Lower half of the drive gearbox in a robot vacuum cleaner: it closes a round well 40.7 mm across and carries a wheel turret that swings under it with 2.2 N of weight and a push of 1.3 N at the floor, 18.4 mm below. From the turret's axis and the well's top face, it mates with three chassis posts at (-26.5, 4), (26.5, 4) and (0, -28.5); the turret's 7 mm neck, with a shoulder at z -1 and a retaining collar at z 5.3; a 2.4 mm steel shaft at (6, -10.4) whose flange stands at z 6.65; and a motor lying along x at y -18.9, z 8.95, 20.1 across with flats at 15.1, from x 14.3 to 39.3. A cover with upper bearings meets it at the motor's axis; it should keep coarse dust off the gears, and 100,000 are made yearly.

Neck and shaft turn slowly under a few newtons, so the moulding itself can be their bearing. That decides PA6, injection moulded, and saves bushes.

A plate 1.4 mm thick covers the well, and a ring under it drops in with 0.1 mm of gap to centre the unit. The neck runs in a boss from the shoulder up to 0.2 mm under the collar, about 6 mm long. Its bore is 7.2 mm at the foot and narrows with the draft, as the neck does. The floor's push loads the foot of the bore most, with 1.3 x 23.5 / 6.1 = 5 N.

The steel shaft stands in a blind bore of 2.55 mm, with its flange 0.1 mm above the boss.

Walls 1.2 mm thick rise to the motor's axis and form half of its cradle, so the motor is laid in from above. Two peg holes of 2.1 mm set the cover's bearings over these, and three screws close the box.

The model, in build123d:

```python
"""Gearbox base. Heights are from the floor: the well's top face, z 0 in the brief, lies at 18.4."""

import math
from build123d import *

ADD, CUT = Mode.ADD, Mode.SUBTRACT
SIDES = (-1, 1)
THIN = 1.2  # inner housings
DRAFT = 0.6
PLAY = 0.2  # end play of what turns
LEAD_IN = 0.3
PILOT = 1.85
BOSS = 4.8
SCREW_HOLE = 2.6
TURRET_WELL = 41
SHAFT_BORE = 2.15
SHAFT_STEP = 0.4  # a shaft's seats are this much thinner than its journals, so that each wheel stops on a shoulder
JOURNAL_BORE = SHAFT_BORE + SHAFT_STEP
SHOULDER_Z = 17.4
NECK_D = 7
COLLAR_SEAT = 23.7
MODULE = 0.5
WORM_WHEEL_TEETH = 24
PINION_TEETH = 12
TURRET_GEAR_TEETH = 36
PULLEY_TEETH = 24
WORM_PITCH_D = 5
TWIN_X = MODULE * PULLEY_TEETH / 2
TWIN_Y = -math.sqrt((MODULE * (PINION_TEETH + TURRET_GEAR_TEETH) / 2) ** 2 - TWIN_X**2)
WORM_Y = TWIN_Y - (MODULE * WORM_WHEEL_TEETH + WORM_PITCH_D) / 2
MOTOR_D = 20.1
MOTOR_FLATS = 15.1
MOTOR_L = 25
MOTOR_BOSS = 6.1
MOTOR_TAB_X = 6.6  # the motor's two tabs lie this far to either side of its axis, in y
MOTOR_X = 14.3
BASE_Z, BASE_TOP = 18.4, 19.8
MOTOR_Z = BASE_TOP + MOTOR_FLATS / 2
CASE_CEILING = BASE_TOP + MOTOR_FLATS
CASE_REAR, CASE_FRONT, CASE_LEFT = 11.2, -23.6, -11.2
CASE_SCREWS = [(-15.4, -8), (25, WORM_Y + 14.4), (25, WORM_Y - 14.4)]
CASE_MOUNTS = [(-26.5, 4), (26.5, 4), (0, -28.5)]
CASE_PEGS = [(-13.5, 0.5), (8, -25.9)]
PEG_D = 2
PEG_PLAY = 0.1
SPUR_W = 3
WHEEL_FOOT, WHEEL_FLANGE = MOTOR_Z - SPUR_W / 2, (4.2, 0.8)  # the worm wheel stands on a flange of its shaft


def taper(height):
    """How far a drafted wall of that height leans."""
    return height * math.tan(math.radians(DRAFT))


def discs(d, *spots):
    with BuildSketch() as sketch:
        with Locations(*(spots or [(0, 0)])):
            Circle(d / 2)
    return sketch.sketch


def oblongs(w, l, *spots, r=0):
    with BuildSketch() as sketch:
        with Locations(*(spots or [(0, 0)])):
            RectangleRounded(w, l, r) if r else Rectangle(w, l)
    return sketch.sketch


def bar(w, start, end):
    """A strip with round ends about two points."""
    with BuildSketch() as sketch:
        SlotCenterPoint(((start[0] + end[0]) / 2, (start[1] + end[1]) / 2), end, w)
    return sketch.sketch


def rounded(corners, inset=0, least=0.5):
    """An anticlockwise polygon of x, y, radius, moved in by inset."""
    points, radii = [], []
    for before, (x, y, r), after in zip(corners[-1:] + corners[:-1], corners, corners[1:] + corners[:1]):
        a, b = Vector(x - before[0], y - before[1]).normalized(), Vector(after[0] - x, after[1] - y).normalized()
        points.append(Vector(x, y) + Vector(-a.Y - b.Y, a.X + b.X) * inset / (1 + a.dot(b)))
        radii.append(max(r - math.copysign(1, a.cross(b).Z) * inset, least))
    with BuildSketch() as sketch:
        Polygon(*[(p.X, p.Y) for p in points], align=None)
        for point, radius in zip(points, radii):
            fillet(sketch.vertices().sort_by_distance(point)[0], radius)
    return sketch.sketch


def rise(sketch, z0, z1, mode=ADD, draft=DRAFT):
    """Extrudes a sketch from height z0 to z1; it narrows on the way by the draft."""
    return extrude(Pos(0, 0, z0) * sketch, abs(z1 - z0), dir=(0, 0, 1 if z1 > z0 else -1), taper=draft, mode=mode)


def bore(sketch, z0, z1):
    return rise(sketch, z0, z1, CUT, draft=0)


def turned(profile, mode=ADD):
    """Revolves (radius, height) points about z."""
    with BuildSketch(Plane.XZ) as sketch:
        Polygon(*profile, align=None)
    return revolve(sketch.sketch, Axis.Z, mode=mode)


def seats(spots, z0, z1, d, lean=0):
    """Cored holes for shafts, with a lead-in at their mouths at z0."""
    with BuildPart(mode=Mode.PRIVATE) as pin:
        turned([(0, z0), (d / 2 + LEAD_IN, z0), (d / 2, z0 + math.copysign(LEAD_IN, z1 - z0)), (d / 2 - lean, z1), (0, z1)])
    with Locations(*spots):
        add(pin.part, mode=CUT)


def pilots(spots, z0, z1, d=PILOT):
    """Drafted holes for tapping screws."""
    seats(spots, z0, z1, d, taper(abs(z1 - z0)))


TWINS = [(s * TWIN_X, TWIN_Y) for s in SIDES]
MOTOR_END = MOTOR_X + MOTOR_L + 0.15


def case_outline(inset):
    """The gears' room and the motor's cradle as one outline, at the split."""
    near, far, wall = WORM_Y + MOTOR_D / 2 + 0.1, WORM_Y - MOTOR_D / 2 - 0.1, MOTOR_X - THIN
    return rounded([(CASE_LEFT, CASE_FRONT, 4), (wall, CASE_FRONT, 1.8), (wall, far, 0.5), (MOTOR_END, far, 0.5), (MOTOR_END, near, 0.5), (wall, near, 1.8), (wall, CASE_REAR, 11), (CASE_LEFT, CASE_REAR, 10)], inset, least=0.4)


def case_half(far, lug_end):
    """Walls from the split to the height far, with the motor's front wall and the lugs for screws and pegs."""
    rise(case_outline(-THIN), MOTOR_Z, far, draft=DRAFT if far > MOTOR_Z else -DRAFT)
    for x, y in CASE_SCREWS:
        toward = (x + 3.5, y) if x < 0 else (x, y + math.copysign(3.5, WORM_Y - y))
        rise(bar(BOSS + 0.2, (x, y), toward), min(MOTOR_Z, lug_end), max(MOTOR_Z, lug_end))
    rise(discs(BOSS - 0.4, *CASE_PEGS), min(MOTOR_Z, lug_end), max(MOTOR_Z, lug_end))
    inside = CASE_CEILING if far > MOTOR_Z else BASE_TOP
    rise(rounded([(CASE_LEFT, CASE_FRONT, 4), (MOTOR_X - THIN, CASE_FRONT, 0.5), (MOTOR_X - THIN, CASE_REAR, 11), (CASE_LEFT, CASE_REAR, 10)]), MOTOR_Z, inside, CUT)
    rise(oblongs(MOTOR_END - MOTOR_X + 0.1, MOTOR_D + 0.2, ((MOTOR_END + MOTOR_X - 0.1) / 2, WORM_Y), r=0.4), MOTOR_Z, inside, CUT)
    with BuildSketch(Plane.YZ.offset(MOTOR_X - THIN - 0.2)) as bearings:
        with Locations((WORM_Y, MOTOR_Z)):
            Circle(MOTOR_BOSS / 2 + 0.05)
    extrude(bearings.sketch, MOTOR_L + 3 * THIN, mode=CUT)
    bore(oblongs(3 * THIN, 3, *[(MOTOR_END + THIN / 2, WORM_Y + s * MOTOR_TAB_X) for s in SIDES]), MOTOR_Z - 1.6, MOTOR_Z + 1.6)


with BuildPart() as base:
    rise(discs(TURRET_WELL + 1.2), BASE_Z, BASE_TOP, draft=0)
    rise(case_outline(-THIN - 0.4), BASE_Z, BASE_TOP, draft=0)
    for x, y in CASE_MOUNTS + CASE_SCREWS[1:]:
        rise(bar(BOSS + 1.6, (x, y), (x * 0.7, y * 0.7) if (x, y) in CASE_MOUNTS else (x, WORM_Y)), BASE_Z, BASE_TOP, draft=0)
    rise(discs(BOSS + 0.4, *CASE_PEGS), BASE_Z, BASE_TOP, draft=0)
    case_half(BASE_TOP, BASE_TOP)
    turned([(TURRET_WELL / 2 - r, BASE_Z - h) for r, h in ((0.25, 0), (0.25, 0.8), (0.55, 1.1), (1.4, 1.1), (1.4, 0))])  # pilot in the well
    rise(discs(NECK_D + 2.8), SHOULDER_Z, BASE_Z, draft=0)
    rise(discs(NECK_D + 2.8), BASE_TOP, COLLAR_SEAT - PLAY)
    seats([(0, 0)], SHOULDER_Z, COLLAR_SEAT, NECK_D + PLAY, taper(COLLAR_SEAT - SHOULDER_Z))
    rise(discs(BOSS + 0.4, TWINS[1]), BASE_TOP, WHEEL_FOOT - WHEEL_FLANGE[1] - PLAY / 2)
    seats([TWINS[1]], WHEEL_FOOT - WHEEL_FLANGE[1] - PLAY / 2, BASE_TOP, JOURNAL_BORE)
    pilots(CASE_SCREWS, MOTOR_Z, BASE_TOP)
    pilots(CASE_PEGS, MOTOR_Z, BASE_TOP, PEG_D + PEG_PLAY)
    bore(discs(SCREW_HOLE, *CASE_MOUNTS), BASE_Z, BASE_TOP)

result = base.part
```
